The wheel turns a robot's hand about its forearm. A servo drives it through a small steel pinion.

- Pinion: 12 teeth, module 1, 20° pressure angle, profile shift +0.3, 9 mm wide. Its axis is 22.5 mm away, set by machined nylon parts that may move by some hundredths of a millimetre.
- Shaft: aluminium, 18 mm, with two flats 16 mm apart. A shoulder and a circlip leave 8 mm between them.
- Torque on the wheel: 1.4 N m rated, 4.3 N m in short peaks, both ways.
- Travel: 180° in all, from a servo that turns 540° at most.
- Room: 41 mm across.
- Dry rooms; 40 a year.

Twice the centre distance less the pinion's 12 mm leaves a 33 mm pitch circle, so 33 teeth at module 1. The ratio is 2.75, and 180° of the hand takes 495° of the servo's 540°. The pinion's teeth are shifted out by 0.3, so these are shifted in by 0.3 and the centres stay at 22.5 mm.

At the peak a tooth takes 4.3 N m / 16.5 mm = 260 N. Over 8 mm of width, with a form factor of about 0.3, that bends it with some 110 MPa. 42CrMo4 has ample strength for that, and is chosen for the wear of the tooth faces.

The blank is turned, the bore with its flats cut by wire, and the teeth hobbed on that bore so that they run true to it. Even a 3 mm milling cutter would leave rounds in the bore's four corners that foul the shaft's edges by 0.03 mm. Bore and flats have 0.04 mm of play on the shaft. The teeth are thinned by 0.15 mm so that they don't bind if the nylon moves. The wheel is then blackened.

The part in build123d (millimetres):

```python
"""Wrist gear."""

import math
from build123d import *

LEAD_IN = 0.4  # chamfer on the bore's upper end, which goes onto the shaft first
GEAR_SEAT = 18
GEAR_FLATS = 16
GEAR_PLAY = 0.04
GEAR_W = 8
MODULE = 1
GEAR_TEETH = 33
SHIFT = 0.3
BACKLASH = 0.15


def involute(teeth, shift):
    """The outline of a 20 degree spur gear, a tooth on +x."""
    pitch, press = MODULE * teeth / 2, math.radians(20)
    base, root, tip = pitch * math.cos(press), pitch + (shift - 1.25) * MODULE, pitch + (shift + 1) * MODULE
    radii = [max(base, root) + (tip - max(base, root)) * (k / 4) ** 1.5 for k in range(5)]
    halves = [(MODULE * (math.pi / 2 + 2 * shift * math.tan(press)) - BACKLASH) / (2 * pitch) + math.tan(press) - press - math.tan(math.acos(base / r)) + math.acos(base / r) for r in radii]
    polar = lambda r, a: (r * math.cos(a), r * math.sin(a))
    with BuildSketch() as wheel:
        with BuildLine():
            for k in range(teeth):
                at, step = 2 * math.pi * k / teeth, 2 * math.pi / teeth
                for side in (-1, 1):
                    Spline(*[polar(r, at + side * half) for r, half in zip(radii, halves)])
                ThreePointArc(polar(tip, at - halves[-1]), polar(tip, at), polar(tip, at + halves[-1]))
                ThreePointArc(polar(radii[0], at + halves[0]), polar(root, at + step / 2), polar(radii[0], at + step - halves[0]))
        make_face()
    return wheel.sketch


with BuildPart() as gear:
    extrude(involute(GEAR_TEETH, -SHIFT), amount=GEAR_W)
    with BuildSketch():
        Circle((GEAR_SEAT + GEAR_PLAY) / 2)
        Rectangle(2 * GEAR_SEAT, GEAR_FLATS + GEAR_PLAY, mode=Mode.INTERSECT)
    extrude(amount=GEAR_W, mode=Mode.SUBTRACT)
    chamfer(gear.faces().sort_by(Axis.Z)[-1].inner_wires()[0].edges(), LEAD_IN)

result = gear.part
```
